Draw the tyre for a robot that steers by skidding: every turn drags all four sideways over hard indoor floors. The outside diameter is fixed at 84 mm, since the gearing gives 1 m/s at 227 rpm with it.

Measured from the wheel's middle plane, the rim has a seat of Ø60, 32 mm wide, between two lips of Ø63, each 1.5 mm wide. The tyre is glued there. A firm rubber ring, about Ø78 and 25 mm wide, sits on the seat inside the tyre and bears the load.

Room: 20 mm to each side of the middle plane, and 9 mm above the tread. Load: 19 N a wheel. Grip should be about 0.8 on a smooth floor.

Quantity: 1,600 a year.

Grip and wear on smooth floors point to natural rubber, pressed in a mould. The tyre is 36.5 mm wide, and the tread is crowned by 1.4 mm, so that the middle carries first and a turn scrubs a narrower strip.

The tread is 2.5 mm thick with grooves up to 1.2 mm deep, which leaves 1.3 mm under them. There are twenty swept grooves on each half, staggered between the halves, and three rings. The side walls are 4 mm below the shoulders and 3.25 mm at the rim's lips, as they take the sideways drag.

Inside, a hollow 28.5 mm wide holds the support ring, with 1.75 mm to spare on each side. It is crowned like the tread: Ø79 in the middle, 0.5 mm clear of the ring all round, but Ø77.2 over the ring's edges, which it squeezes by 0.4 mm. The rubber gives that much, but the tread is pressed out there and loses up to 0.4 of the 0.7 mm by which its crown falls away. Under load the thin middle sinks onto the ring, to 41.5 mm from the axis, while the edges stand at up to 41.7 mm. So the edges carry, and a turn scrubs the wide strip that the crown should avoid. The hollow must change to a plain Ø78 with corners of 1.5 mm radius: the ring then bears over its whole width and the tread keeps its crown. It will be 3 mm thick in the middle and 2.3 mm over the ring's edges, with at least 1.1 mm left under the grooves. The beads fit the Ø60 seat and step over the rim's lips, so the glue isn't alone in locating them.

The hollow is wider than the opening, so the mould needs a loose core ring. The tyre is stripped off it by hand: 79 over 60 means that the bead stretches by a third, which this rubber allows.

The part in CadQuery (millimetres):

```python
"""Tyre."""

import cadquery as cq

WHEEL_D = 84
TYRE_W, TYRE_CROWN, TYRE_SHOULDER, TYRE_TREAD, TYRE_WALL = 36.5, 1.4, 3, 2.5, 4
GROOVES, GROOVE_W, GROOVE_DEPTH, GROOVE_SWEEP = 20, 0.9, 1, 24
RING_GROOVES = [(0, 1.2), (-13.7, 0.7), (13.7, 0.7)]  # place, width
RIM_R = 30
RIM_LIP_R = 31.5
RIM_W = 35
RIM_LIP = 1.5
SIDES = (-1, 1)


def tyre_section(less=0):
    """The crowned tread between its shoulders, less a depth."""
    r, half = WHEEL_D / 2 - less, TYRE_W / 2
    return (r - TYRE_CROWN, -half), (r, 0), (r - TYRE_CROWN, half)


def tyre_room():
    """The hollow of the tyre, open toward the rim."""
    r, half = WHEEL_D / 2 - TYRE_TREAD, TYRE_W / 2 - TYRE_WALL
    section = (
        cq.Sketch()
        .arc((r - 1, -half), (r, 0), (r - 1, half))
        .segment((RIM_R - 1, half))
        .segment((RIM_R - 1, -half))
        .close()
        .assemble()
        .vertices(">X")
        .fillet(TYRE_SHOULDER)
        .reset()
    )
    return cq.Workplane("XZ").placeSketch(section).revolve(360, (0, 0), (0, 1))


def tyre_outside():
    """The tyre with its tread, before it is hollowed."""
    seat, lip, r = RIM_W / 2 - RIM_LIP, RIM_LIP_R + 0.1, WHEEL_D / 2
    floor = tyre_section(GROOVE_DEPTH)
    skin = (
        cq.Workplane("XZ")
        .moveTo(*floor[0])
        .threePointArc(floor[1], floor[2])
        .lineTo(r + 1, TYRE_W / 2)
        .lineTo(r + 1, -TYRE_W / 2)
        .close()
        .revolve(360, (0, 0), (0, 1))
    )

    grooves = cq.Workplane()
    for side in SIDES:  # the two halves of the tread are staggered
        shoulder, lead = side * RING_GROOVES[2][0], -GROOVE_SWEEP / 2
        groove = (
            cq.Workplane("YZ")
            .workplane(offset=RIM_R)
            .moveTo(lead, shoulder)
            .threePointArc((0, side * 7), (-lead, side * 2.4))
            .offset2D(GROOVE_W / 2)
            .extrude(r - RIM_R + 0.5)
            .moveTo(lead, side * TYRE_W / 2)
            .rect(GROOVE_W + 0.1, TYRE_W - 2 * abs(shoulder))
            .extrude(r - RIM_R + 0.5)
        )
        grooves = grooves.add(
            groove.rotate((0, 0, 0), (0, 0, 1), side * 90 / GROOVES).intersect(skin)
        )

    wall = [(r - 2 * TYRE_SHOULDER, TYRE_W / 2), (lip, RIM_W / 2), (lip, seat), (RIM_R, seat)]
    section = cq.Sketch().arc(*tyre_section())
    for point in wall + [(x, -z) for x, z in reversed(wall)]:
        section = section.segment(point)
    section = section.close().assemble().vertices(">X").fillet(TYRE_SHOULDER).reset()
    for z, width in RING_GROOVES:
        section = (
            section.push([(r - TYRE_CROWN * (2 * z / TYRE_W) ** 2, z)])
            .rect(2 * GROOVE_DEPTH + 0.4, width, mode="s")
            .reset()
        )

    tyre = cq.Workplane("XZ").placeSketch(section).revolve(360, (0, 0), (0, 1))
    for i in range(GROOVES):
        tyre = tyre.cut(grooves.rotate((0, 0, 0), (0, 0, 1), i * 360 / GROOVES))
    return tyre


def make_tyre():
    return tyre_outside().cut(tyre_room())


result = make_tyre()
```
